At the rear of an extruder's barrel, a plate must join three things: the barrel, the bearing cap behind it and the foot below. All sizes are from the screw's axis. The barrel ends in a turned step 94 mm across and 10 mm long, behind a 100 mm shoulder. The cap is 140 mm wide and 100 mm high, seats against the plate's rear, and has M8 threads 58 mm to each side, 36 mm above and below. Its bolts are put in from the front. The foot is 164 mm wide, butts against the plate's front face, and has its underside 80 mm below the axis. Die pressure pushes the cap backward with 20.3 kN, and the screw's torque reaches 95 N m. The cap's seat must be square to the bearing bore. The machine is made 100 times a year and has one such plate.

The full thrust arrives at the cap's bolts and has to get into the barrel, so this is a welded structural plate: S355, laser cut.

It is 11 mm thick, while the barrel's step is 10 mm long. The plate therefore stands 1 mm proud, and the cap seats on it alone and not on the barrel's end. Welding pulls the plate out of square, so its rear face is machined afterwards and masked from the paint. The blank is cut from 12 mm plate, and this machining brings it down to 11 mm.

The hole is 94.4 mm, which slips over the step and stops at the shoulder. The thrust of 20.3 kN over 314 mm of weld round the barrel is 65 N per millimetre.

Four 9 mm holes take the cap's bolts, at 5.1 kN each. Their heads clear the barrel by about 11 mm, which leaves room for the weld bead.

The plate is as wide as the foot, 164 mm, and reaches down to the foot's underside, so the two are welded along their whole width.

CAD program (CadQuery, mm):

```python
"""Flange, lying on its rear face: the origin is on the screw's axis, y points up and z to the front."""

import cadquery as cq

TOP_Z = 312
FOOT_L = 164
M8_HOLE = 9
AXIS_Z = TOP_Z + 80  # the screw's axis, 80 above the foot's underside
FLANGE_TOP = 462
FLANGE_T = 11
STEP_D = 94
CAP_BOLTS = [(x, z) for x in (-58, 58) for z in (-36, 36)]

flange = (
    cq.Workplane("XY", origin=(0, TOP_Z - AXIS_Z, 0))
    .rect(FOOT_L, 2 * (FLANGE_TOP - TOP_Z))
    .extrude(FLANGE_T)
    .intersect(
        cq.Workplane("XY")
        .box(FOOT_L, FLANGE_TOP - TOP_Z, FLANGE_T, centered=(True, False, False))
        .translate((0, TOP_Z - AXIS_Z, 0))
    )
    .edges("|Z and >Y")
    .fillet(8)
    .cut(cq.Workplane("XY").circle(STEP_D / 2 + 0.2).extrude(FLANGE_T))
    .cut(cq.Workplane("XY").pushPoints(CAP_BOLTS).circle(M8_HOLE / 2).extrude(FLANGE_T))
)

result = flange
```
